Background: the universal joints of a motion platform run in taper roller bearings, one in each ear. This part closes the ear and holds the bearing in. 864 are needed a year.

- The ear's outer face is flat, with a 55 mm bearing bore and four M6 threads, 13 deep, on a 69 mm circle. The ear is 84 wide.
- The bearing's outer ring lies 1 mm below that face. A shim ring, 45 x 55 and 1 thick, fills the step and has to be pressed down evenly.
- Inside the 45 mm circle, cage and grease need 3 mm of room above the bearing.
- Outward push: about 4 kN in use with the joint straight, up to 19 kN with it far over, and 22 kN in a rare end-stop impact with it straight.
- Grease has to be pumped in from outside through an M6 nipple.

A round cap suits a round seat, and at this number it comes off the lathe complete: turned from C45 bar, recessed, parted off, faced and drilled.

It is 80 in diameter, inside the ear's 84, and the 10 mm screw heads still sit fully on it. The plate is 6 thick. Its flat underside bears on both ear and shim, so the shim alone sets the bearing's preload. A recess of 45 diameter and 2 deep, with the shim's own 1 mm, makes the 3 mm of room for the cage.

The recess would leave only 4 mm for the nipple's thread in the middle, so a 30 mm boss stands 1 mm higher there and makes it 5. Four M6 clearance holes of 6.6 match the ear. At 22 kN each screw takes 22 / 4 = 5.5 kN, which a class 12.9 M6 carries easily. An impact with the joint far over would load them much more, and has to be tested.

The model, in CadQuery:

```python
"""Bearing cap."""

import cadquery as cq

CLEAR = {6: 6.6, 8: 9, 10: 11, 12: 13.5, 20: 22}
LEAD_IN = 0.5
DIAGONALS = (45, 135, 225, 315)
CAP_D, CAP_T, CAP_PCD, CAP_BOSS_D, CAP_BOSS = 80, 6, 69, 30, 1
CAP_RECESS = 2  # with the shim, 3 of room for the bearing's cage and the grease
JOINT_SHIM_BORE = 45

cap = (
    cq.Workplane("XY")
    .circle(CAP_D / 2)
    .extrude(CAP_T)
    .faces(">Z")
    .edges()
    .chamfer(LEAD_IN)
    .faces(">Z")
    .workplane()
    .circle(CAP_BOSS_D / 2)
    .extrude(CAP_BOSS)
    .faces("<Z")
    .workplane()
    .circle(JOINT_SHIM_BORE / 2)
    .cutBlind(-CAP_RECESS)
    .faces(">Z")
    .workplane()
    .hole(6)  # for the grease nipple
    .polarArray(CAP_PCD / 2, DIAGONALS[0], 360, len(DIAGONALS))
    .hole(CLEAR[6])
)

result = cap
```
